- This part measures the volume in a 20 µL air-displacement pipette. It must sweep 20.6 µL in a 10 mm stroke; the whole instrument may err by ±0.2 µL.
- Datum: the lower face of a fixed PTFE seal. Its lip is 0.3 mm long and bored 1.55 to 1.61 mm; above the lip the bore is 1.7 mm.
- A plastic holder is moulded round the piston's top 8 mm. At the 20 µL rest its underside is 39 mm above the datum.
- Motion: 12.5 mm down from there, and up to 0.5 mm above it. The lip must always close on the full diameter.
- Below the seal is an air channel, 2.5 mm wide at the datum and 2.0 mm at 28 mm below.
- Seal friction: estimated at up to 3 N, both ways.
- It is pushed through the seal from above, again after each cleaning.
- It meets sample vapour, ethanol and steam at 121 °C.
- 50,000 a year.

Diameter follows from the sweep: 20.6/10 = 2.06 mm², so 1.62 mm. That is above the lip's largest bore of 1.61, so the seal stays tight.

Stainless 316 wire is cut, pointed and given a rolled neck, then centreless ground and polished. Grinding holds the diameter within 0.002 mm. Such an error changes the area by 2 × 0.002/1.62 = 0.25%, or 0.05 µL at full stroke.

It is 50 mm long: 8 mm in the holder and 42 mm free. At rest 3 mm stands below the lip, and 2.5 mm at the highest setting, so the pointed end never reaches the seal. At the bottom it still has 0.3 mm of air each side in the channel.

The ends narrow to 1.2 mm and enter the lip without scraping it. The neck, 1.4 mm across and 0.8 mm long, lies inside the holder and keys it against the 3 N pull.

The part in build123d (millimetres):

```python
"""Piston. Heights count from its lower end, which at the 20 µL rest is 3 mm below the datum, the seal's lower face."""

from build123d import *

PISTON_D, PISTON_L, PISTON_BED, KEY_GROOVE_D, KEY_GROOVE_L = 1.62, 50, 8, 1.4, 0.8  # it sweeps 3 % over, as the air cushion stretches
CUT = Mode.SUBTRACT


def turn(*points, mode=Mode.ADD):
    """Revolves an outline of (diameter, height) about z."""
    with BuildSketch(Plane.XZ) as outline:
        Polygon(*[(d / 2, h) for d, h in points], align=None)
    revolve(outline.sketch, Axis.Z, mode=mode)


def pin_profile(d, length):
    return [(0, 0), (d - 0.4, 0), (d, 0.3), (d, length - 0.3), (d - 0.4, length), (0, length)]


neck = PISTON_L - PISTON_BED / 2
with BuildPart() as piston:
    turn(*pin_profile(PISTON_D, PISTON_L))
    turn((KEY_GROOVE_D, neck), (PISTON_D, neck), (PISTON_D, neck + KEY_GROOVE_L), (KEY_GROOVE_D, neck + KEY_GROOVE_L), mode=CUT)  # keys the holder

result = piston.part
```
